Behind a drone's payload bay, this floor carries the electronics between two upright frames 123.6 mm apart. Positions are from the centreline and the front frame's rear face. Both frames have slots, 16.2 × 2.2 mm, 50 either side. M3 posts are needed for a power board at 0 and 84 either side, 6.6 and 60.6 aft; for an autopilot at 54 either side, 79.6 and 109.6 aft; and for an antenna shelf at 66 either side, 72.6 and 116.6 aft. The load is about 0.3 kg at 3.8 g. The belly's lining rises into the two rear corners beyond about 80 mm from the centreline. Every gram counts, and 200 aircraft are built a year.

Everything here is flat and located by holes, so one laser-cut sheet does it. Birch plywood of 2 mm fits the frames' slots, glues well and is light; a coat of paint seals it.

The sheet is 184 mm wide. Two 16 mm tabs on each long edge place it in the frames, where it is bonded. Fourteen holes of 3.4 mm take the posts, with nuts underneath. The rear corners are cut off by 15 mm to stay clear of the lining.

Three openings of 64 × 36 mm save weight. The weakest line crosses two of them and keeps 56 mm of wood. There 0.3 × 9.81 × 3.8 = 11 N, spread over the span, gives about 173 N mm and 5 MPa, which plywood takes easily. The openings have 8 mm corner radii, so that no crack starts there.

The part in FreeCAD (millimetres):

```python
"""Avionics deck. x runs across from the centreline and y aft; the front frame's rear face is at y = 91.4."""

import FreeCAD as App
import Part
from FreeCAD import Vector

M3_CLEAR = 3.4


def pm(half):
    return -half, half


BOARD = 2
BOX_L = 102
BOX_PLAY = 0.7
BAY_Y = -14
BAY_REAR = BAY_Y + BOX_L + 2 * BOX_PLAY
AFT_Y = 215
DECK_X = 92
DECK_CORNER = 15  # the deck's rear corners are cut off, clear of the belly's lining
DECK_TABS = (-50, 50)
TAB = 16
POWER_BOARD = Vector(0, 125, 0)
POWER_HOLES = [Vector(x, y, 0) for x in (-84, 0, 84) for y in pm(27)]
AUTOPILOT = Vector(0, 186, 0)
AUTOPILOT_FEET = [Vector(x, y, 0) for x in pm(54) for y in pm(15)]
SHELF, SHELF_POSTS = Vector(0, 186, 0), [Vector(x, y, 0) for x in pm(66) for y in pm(22)]


def sheet(corners, thickness=BOARD):
    points = [Vector(x, y, 0) for x, y in corners]
    return Part.Face(Part.makePolygon(points + points[:1])).extrude(Vector(0, 0, thickness))


def symmetric(corners):
    return [*corners, *((-x, y) for x, y in corners[::-1])]


def window(x, y, width, depth, radius):
    box = Part.makeBox(width, depth, BOARD, Vector(x - width / 2, y - depth / 2, 0))
    uprights = [e for e in box.Edges if e.BoundBox.ZLength > BOARD / 2]
    return box.makeFillet(radius, uprights)


posts = [POWER_BOARD + p for p in POWER_HOLES] + [AUTOPILOT + p for p in AUTOPILOT_FEET] + [SHELF + p for p in SHELF_POSTS]

deck = sheet(symmetric([(DECK_X, BAY_REAR + BOARD), (DECK_X, AFT_Y - DECK_CORNER), (DECK_X - DECK_CORNER, AFT_Y)]))
tabs = [Part.makeBox(TAB, BOARD, BOARD, Vector(x - TAB / 2, y, 0)) for x in DECK_TABS for y in (BAY_REAR, AFT_Y)]
deck = deck.multiFuse(tabs).removeSplitter()

holes = [Part.makeCylinder(M3_CLEAR / 2, BOARD, p) for p in posts]
windows = [window(x, y, 64, 36, 8) for x, y in (*((x, POWER_BOARD.y) for x in pm(42)), (0, AUTOPILOT.y))]

result = deck.cut(holes + windows)
Part.show(result)
```
